Wood dust must stay out of a lathe's front bearing, and the bearing's outer ring must be held in its housing; one cover does both. Taking the ring's front face as the datum, the ring is 80 mm across, the turning inner ring within it reaches out to 54 mm, the housing's 80 mm bore runs 7 mm further forward to a flat 130 mm flange with six 6.6 mm holes on a 113 mm circle, for M6 screws that thread into the headstock's wall behind it, and the shaft has a 48 mm collar up to 6 mm and is 45 mm beyond. The seal is a standard 45 x 62 x 8 mm, a spanner needs the shaft free from 58 mm forward, the cutter can pull the shaft outward with 100 N, and ten covers are needed a year.

The cover has to press on the outer ring and nothing else. I turn it from 6061, since the load is only 100 N and the clamping of six screws. Its 79.9 mm spigot is 7.4 mm long in a 7 mm recess, so it meets the ring with 0.4 mm still open under the flange. A 72 mm relief, 4 mm deep, keeps it off the inner ring. The 52 mm bore clears the shaft's collar by 2 mm all round. The seal's 62 mm seat is 8 mm deep from the front, where the seal can be changed without opening the bearing. The flange is 11.6 mm thick, so the M6 heads sink 6.5 mm into it. The whole cover ends at 19 mm, well short of the spanner.

The model, in CadQuery:

```python
"""Nose cover. It clamps the front bearing's outer ring and holds the lip seal."""

import cadquery as cq

CLEAR = {3: 3.4, 4: 4.5, 5: 5.5, 6: 6.6, 8: 9, 12: 13.5}
SINK_D = {5: 9.5, 6: 11, 8: 14, 12: 19}
LEAD_IN = 0.5
BEARING_D = 80
FLANGE_D = 130
FLANGE_CIRCLE = 113
NOSE_COVER_L, NOSE_SPIGOT, SEAL_D, SEAL_W = 19, 7.4, 62, 8
SHAFT_COLLAR_D = 48


def turn(profile):
    """Revolves (diameter, z) points about z."""
    points = [(d / 2, z) for d, z in profile]
    return cq.Workplane("XZ").polyline(points).close().revolve(360, (0, 0), (0, 1))


COVER_OUT = [(BEARING_D - 0.1 - 2 * LEAD_IN, 0), (BEARING_D - 0.1, LEAD_IN), (BEARING_D - 0.1, NOSE_SPIGOT), (FLANGE_D, NOSE_SPIGOT), (FLANGE_D, NOSE_COVER_L - 1), (FLANGE_D - 2, NOSE_COVER_L)]
COVER_SEAL = [(SEAL_D + 2 * LEAD_IN, NOSE_COVER_L), (SEAL_D, NOSE_COVER_L - LEAD_IN), (SEAL_D, NOSE_COVER_L - SEAL_W), (SHAFT_COLLAR_D + 4, NOSE_COVER_L - SEAL_W)]
COVER_RELIEF = [(SHAFT_COLLAR_D + 4, 4), (BEARING_D - 8, 4), (BEARING_D - 8, 0)]

cover = (
    turn(COVER_OUT + COVER_SEAL + COVER_RELIEF)
    .faces(">Z")
    .workplane(origin=(0, 0, NOSE_COVER_L))
    .polarArray(FLANGE_CIRCLE / 2, 0, 360, 6)
    .cboreHole(CLEAR[6], SINK_D[6], 6.5)
)

result = cover
```
